- Hangs a slip ring below a robot's turntable and keeps its housing from turning.
- Datum: the slew axis and the underside of the plate above; heights are counted downward.
- Plate: M4 threads at x = 50, y = ±12.
- Slip ring: flange Ø44.5, 2.4 thick, with three M3 × 6 screws on Ø35, body Ø22 hanging below. The flange's upper face belongs 29.5 down, so that the Ø7.8 rotor reaches into the spindle.
- Spindle: Ø35, ends 25 down. A magnet ring of Ø64 turns with it, 19.5 to 22 down.
- An encoder fills the opposite side, from x = −33 outward.
- Load: 34 g and the pull of three thin cables.
- Dry, inside the hull. Fitted from below, together with the slip ring.
- Thirty are needed a year.

With the encoder on one side, the bracket can only come down on the other. It is a Z of 1.52 mm 5052, 42 wide, laser cut with two opposite bends. For 34 g a single leg is stiff enough.

The leg stands at x = 38, 6 clear of the magnet ring. Its foot turns outward, so a driver reaches both M4 screws from below. The shelf's underside lies at 29.5, where the slip ring's flange seats. It stops at x = −16, 5 beyond the last nut's hole.

The slip ring's screws come from below, so pressed-in M3 nuts sit on the shelf. They stand 1.5 high and leave another 1.5 to the turning spindle. The M3 × 6 screws end 0.6 above the nuts, 0.9 short of the spindle; screws 8 long would strike it. The middle hole is Ø12, which passes the rotor with 2 all round.

CAD program (build123d, mm):

```python
"""Slip ring bracket. The origin lies on the slew axis; Z points up, and the underside of the plate above is at UNDER_Z = 185.04."""

from math import cos, radians, sin, tan
from build123d import *

T_THIN = 1.52
T_HULL = 1.9
T_STOUT = 2.28
T_ARM = 3.42
T_PLATE = 4.76
BEND_R = {T_THIN: 1.6, T_HULL: 2, T_STOUT: 2.5, T_ARM: 3.5}
CLEAR = {3: 3.4, 4: 4.5, 5: 5.5, 6: 6.6, 8: 9}
CLINCH_HOLE = {3: 4.2, 4: 5.4, 5: 6.4}
HULL_TOP = 187.7
DECK_NUT_L = 4
GASKET_GAP = DECK_NUT_L - T_HULL
DECK_Z = HULL_TOP + GASKET_GAP
SLIP_RING_PCD = 35
ROTOR_D = 7.8
SHELF_Z, SHELF_END, BRACKET_X, BRACKET_FOOT, BRACKET_W, BRACKET_HOLES = 155.5, -16, 38, 20, 42, [(50, -12), (50, 12)]
UNDER_Z = DECK_Z - T_PLATE


def corner(a, b, c, r):
    """Start, middle and end of the arc of radius r that rounds the corner b."""
    u, v = (a - b).normalized(), (c - b).normalized()
    half = radians(u.get_angle(v)) / 2
    return b + u * (r / tan(half)), b + (u + v).normalized() * (r / sin(half) - r), b + v * (r / tan(half))


def outline(points, plane=Plane.XY):
    """A closed face through (x, y) or (x, y, corner radius)."""
    spots = [Vector(*p[:2]) for p in points]
    arcs = [corner(spots[k - 1], spots[k], spots[(k + 1) % len(spots)], p[2]) if len(p) > 2 and p[2] else (spots[k],) for k, p in enumerate(points)]
    edges = []
    for arc, following in zip(arcs, arcs[1:] + arcs[:1]):
        if len(arc) == 3:
            edges.append(Edge.make_three_point_arc(*arc))
        if (following[0] - arc[-1]).length > 1e-6:
            edges.append(Edge.make_line(arc[-1], following[0]))
    face = Face(Wire(edges))
    return plane * (face if face.normal_at().Z > 0 else -face)


def strip(path, t, plane=Plane.XY, radii=None):
    """The section of a bent sheet that lies to the left of path; radii are the inner ones."""
    spots = [Vector(*p) for p in path]
    lefts = [Vector(0, 0, 1).cross(b - a).normalized() for a, b in zip(spots, spots[1:])]
    near, far = [path[0]], [tuple(spots[0] + lefts[0] * t)[:2]]
    for k, (u, v) in enumerate(zip(lefts, lefts[1:])):
        r, turns_left = radii[k] if radii else BEND_R[t], u.cross(v).Z > 0
        across = spots[k + 1] + (u + v) * (t / (1 + u.dot(v)))
        near.append((*path[k + 1], r + t * turns_left))
        far.append((across.X, across.Y, r + t * (not turns_left)))
    return outline([*near, path[-1], tuple(spots[-1] + lefts[-1] * t)[:2], *far[::-1]], plane)


def bolt_circle(pcd, count, start=0, centre=(0, 0)):
    return [(centre[0] + pcd / 2 * cos(radians(start + 360 * k / count)), centre[1] + pcd / 2 * sin(radians(start + 360 * k / count))) for k in range(count)]


def rods(spots, d, start, end, plane=Plane.XY, mode=Mode.ADD):
    """Cylinders at spots of the plane, from start to end along its normal."""
    with Locations(*[plane.location * Pos(x, y, (start + end) / 2) for x, y in spots]):
        Cylinder(d / 2, abs(end - start), mode=mode)


def holes(spots, d, start=-500, end=500, plane=Plane.XY):
    rods(spots, d, start, end, plane, Mode.SUBTRACT)


FRONT = Plane((0, 0, 0), (1, 0, 0), (0, -1, 0))  # (x, z), its normal along -Y
ORIGIN = [(0, 0)]
SLIP_RING_SCREWS = bolt_circle(SLIP_RING_PCD, 3)

web, foot = BRACKET_X + T_THIN, UNDER_Z - T_THIN
with BuildPart() as p:
    extrude(strip([(SHELF_END, SHELF_Z), (web, SHELF_Z), (web, foot), (BRACKET_X + BRACKET_FOOT, foot)], T_THIN, FRONT), BRACKET_W / 2, both=True)
    holes(ORIGIN, ROTOR_D + 4.2)
    holes(SLIP_RING_SCREWS, CLINCH_HOLE[3])
    holes(BRACKET_HOLES, CLEAR[4])

result = p.part
```
